Inside a subsea arm's forearm, this plate carries the wrist's gearmotor and the jaw's screw tube, and closes the housing toward the wrist block. From the housing's centre, the outline is 120 x 80 mm with 10 mm corners, around a room of 90 x 58 mm with 20 mm radii. Four M5 screws pass at 51 and 31 mm. The gearhead, at x = -20.75 mm, has a 22 mm pilot and four M4 threads on a 35 mm circle. The jaw's tube, at x = 22 mm, has a 30 mm bore and six M3 threads on a 36 mm circle. The jaw's 16 mm rod passes through the plate, a 24 mm bearing on it enters the same hole, and the 29.9 mm carrier behind the bearing must stop there under 5.6 kN. On the same axis, the wrist spindle's 38 mm nut turns 1 mm in front of the plate. Two 4 mm dowels stand 5 mm out of the wrist block at x = -4, y = ±25 mm. Oil must pass through. 30 a year.

The gear axes must stay 42.75 mm apart, so the gearhead's pilot hole, the dowel holes and the screw holes are milled in one set-up, from 6061-T6 plate.

The plate is 6 mm thick at the rim. A 4 mm spigot, 0.05 mm smaller all round than the housing's room, centres it and makes 10 mm where the drives are screwed on. That is enough for blind dowel holes.

A round spigot of 29.95 mm, 4.3 mm high, centres the jaw's tube. Its end is also the carrier's stop: between the 25 mm hole and the carrier's chamfer there are 156 mm2, so 5.6 kN presses with 36 MPa. The tube's six screws share the same force at 930 N each, and their heads are sunk 4 mm, clear of the spindle's nut. A 5 mm hole beside the tube lets the oil through.

The model, in CadQuery:

```python
"""Motor plate. x and y run from the housing's centre, z from the level of the elbow's axis toward the wrist block."""

from math import cos, radians, sin, tan
import cadquery as cq

RUN = 0.05
CLEAR = {3: 3.4, 4: 4.5, 5: 5.5, 6: 6.6, 8: 9, 10: 11}
LEAD_IN = 0.5
SCREW_BEARING = (10, 30, 9)
GEARHEAD_PILOT = 22
WRIST_GEARHEAD_CIRCLE = 35
BOX_OUT, WRIST_OUT = 98, 120
WRIST_X = WRIST_OUT - BOX_OUT
BOX = (120, 80)
BOX_CHAMFER = 10
HOUSING_SPAN = (64, 288)
BLOCK_Z = (294, 353)
ROOM, SPIGOT = (90, 58, 20), 4
BLOCK_BOLTS = [(sx * 51, sy * 31) for sx in (-1, 1) for sy in (-1, 1)]
BLOCK_DOWEL, BLOCK_DOWELS = 4, [(-4, -25), (-4, 25)]
WRIST_MODULE = 1.5
WRIST_TEETH = (33, 24)
WRIST_MOTOR_X = WRIST_X - WRIST_MODULE * sum(WRIST_TEETH) / 2
MOTOR_FACE = HOUSING_SPAN[1] - SPIGOT
JAW_TUBE_CIRCLE = 36
THRUST_BEARING = (10, 24, 4)
FOREARM_OIL_WAY = 5
PLATE_VENT = (WRIST_X, 24.5)
JAW_STOP = 4.3  # height of the spigot that centres the jaw's tube; the opening carrier stops on it, before the pin that keeps the carrier from turning meets the end of its slot in the tube


def polar(diameter, count, start=0):
    return [(diameter / 2 * cos(radians(start + 360 * k / count)), diameter / 2 * sin(radians(start + 360 * k / count))) for k in range(count)]


def drill_point(diameter):
    return diameter / 2 / tan(radians(59))


def dowelled(diameter, depth):
    """A reamed blind hole, drilled 1.5 deeper."""
    core = round(diameter - 0.2, 1)
    return (
        cq.Workplane("XZ")
        .polyline([
            (0, 0),
            (diameter / 2, 0),
            (diameter / 2, -depth),
            (core / 2, -depth),
            (core / 2, -depth - 1.5),
            (0, -depth - 1.5 - drill_point(core)),
        ])
        .close()
        .revolve(360, (0, 0), (0, 1))
    )


WRIST_GEARHEAD_SCREWS = [(WRIST_MOTOR_X + x, y) for x, y in polar(WRIST_GEARHEAD_CIRCLE, 4, 45)]
JAW_TUBE_SCREWS = polar(JAW_TUBE_CIRCLE, 6, 30)


def at_wrist(points):
    return [(WRIST_X + x, y) for x, y in points]


rear, front = HOUSING_SPAN[1], BLOCK_Z[0]

plate = (
    cq.Workplane("XY", origin=(0, 0, rear))
    .rect(*BOX)
    .extrude(front - rear)
    .edges("|Z")
    .chamfer(BOX_CHAMFER)
)
housing_spigot = (
    cq.Workplane("XY", origin=(0, 0, MOTOR_FACE))
    .rect(ROOM[0] - 2 * RUN, ROOM[1] - 2 * RUN)
    .extrude(SPIGOT)
    .edges("|Z")
    .fillet(ROOM[2] - RUN)
    .faces("<Z")
    .chamfer(LEAD_IN)
)
jaw_spigot = (
    cq.Workplane("XY", origin=(WRIST_X, 0, MOTOR_FACE - JAW_STOP))
    .circle(SCREW_BEARING[1] / 2 - RUN / 2)
    .extrude(2 * JAW_STOP)
    .faces("<Z")
    .chamfer(LEAD_IN)
)

part = (
    plate.union(housing_spigot)
    .union(jaw_spigot)
    .faces(">Z")
    .workplane(origin=(0, 0, front))
    .pushPoints([(WRIST_X, 0)])
    .hole(THRUST_BEARING[1] + 1)
    .pushPoints([(WRIST_MOTOR_X, 0)])
    .hole(GEARHEAD_PILOT)
    .pushPoints(WRIST_GEARHEAD_SCREWS)
    .hole(CLEAR[4])
    .pushPoints(BLOCK_BOLTS)
    .hole(CLEAR[5])
    .pushPoints(at_wrist(JAW_TUBE_SCREWS))
    .cboreHole(CLEAR[3], 6.5, 4)
    .pushPoints([PLATE_VENT])
    .hole(FOREARM_OIL_WAY)
)
for x, y in BLOCK_DOWELS:
    part = part.cut(dowelled(BLOCK_DOWEL, 5.5).translate((x, y, front)))

result = part
```
